We need a small bracket that holds a plastic cover to the chassis plate of an indoor delivery robot. Each robot has four places for it, so 4,000 a year. Two hang under the plate and two stand on it; one piece should serve all.

Take the plate's face and the inside of the cover as datums. The plate is 3 mm steel with two 4.5 mm holes for M4 screws, 28 mm apart and 15 mm in from the cover. The cover's M3 screw comes in square to the wall, midway between them and 42.5 mm from the plate's face. All screws are driven from the far side, where no hand reaches behind the bracket. The hanging ones must end within 48 mm of the plate, where the cover ends.

A tug on the cover brings 30 N at the M3 screw, inward or outward. Indoor air, wet mopping.

Four thousand a year is too few for a stamping die, so this is a laser-cut L of 2 mm DC01, bent once and zinc plated against the mop water.

Nobody can hold a nut behind it, so all three threads are pressed-in nuts: two M4 in the foot, one M3 in the leg. The piece is symmetrical about its middle, so it works hanging or standing.

The foot is 44 mm wide, which leaves metal outside nuts 28 mm apart. The leg ends at 47.5 mm and tapers to 12 mm, because the bending moment fades toward the screw. That leaves 5 mm from the M3 nut's centre to the leg's end; makers of such nuts ask for 4.8 mm, or the edge bulges and the nut holds less. A leg of 47 mm would leave 4.5 mm, 0.3 mm too little; 47.5 mm still ends within 48 mm.

The weakest section runs across the foot's two nut holes: 30 N x 41.5 mm on 33 mm of 2 mm sheet gives 56 MPa. DC01 yields at 140 MPa or more.

The part in build123d (millimetres):

```python
"""Skirt bracket. Its outer face is x = 0, its top z = 0."""

from build123d import *

NUT_HOLE = {3: 4.2, 4: 5.4, 5: 6.4, 6: 8.7}  # holes for self-clinching nuts and standoffs
SIDE_SCREW_Z = 45.5
CASTOR_H = 88
THIN = 2
CHASSIS_Z = CASTOR_H
BRACKET_X, BRACKET_W, BRACKET_SCREW_X, BRACKET_PITCH, BRACKET_Z = 239, 44, 224, 28, 40.5
SIDES = (1, -1)


def bent(thickness, middle_line):
    """The section of a strip bent with an inside radius of one thickness."""
    with BuildSketch() as strip:
        with BuildLine():
            FilletPolyline(*middle_line, radius=1.5 * thickness)
        trace(line_width=thickness)
    return strip.sketch


def holes(*groups):
    """A sketch of round holes; each group is a diameter and its places."""
    with BuildSketch() as pattern:
        for d, places in groups:
            with Locations(*places):
                Circle(d / 2)
    return pattern.sketch


BRACKET_H = CHASSIS_Z - BRACKET_Z
BRACKET_LINE = [(BRACKET_SCREW_X - BRACKET_X - 8, -THIN / 2), (-THIN / 2, -THIN / 2), (-THIN / 2, -BRACKET_H)]

with BuildPart() as bracket:
    extrude(Plane.XZ * bent(THIN, BRACKET_LINE), BRACKET_W / 2, both=True)
    extrude(holes((NUT_HOLE[4], [(BRACKET_SCREW_X - BRACKET_X, s * BRACKET_PITCH / 2) for s in SIDES])), -THIN, mode=Mode.SUBTRACT)
    with BuildSketch(Plane.YZ):
        with Locations((0, SIDE_SCREW_Z - CHASSIS_Z)):
            Circle(NUT_HOLE[3] / 2)
        for s in SIDES:
            Polygon(*[(s * BRACKET_W / 2, -14), (s * 6, -BRACKET_H), (s * BRACKET_W / 2, -BRACKET_H)][::s], align=None)
    extrude(amount=-THIN, mode=Mode.SUBTRACT)

result = bracket.part
```
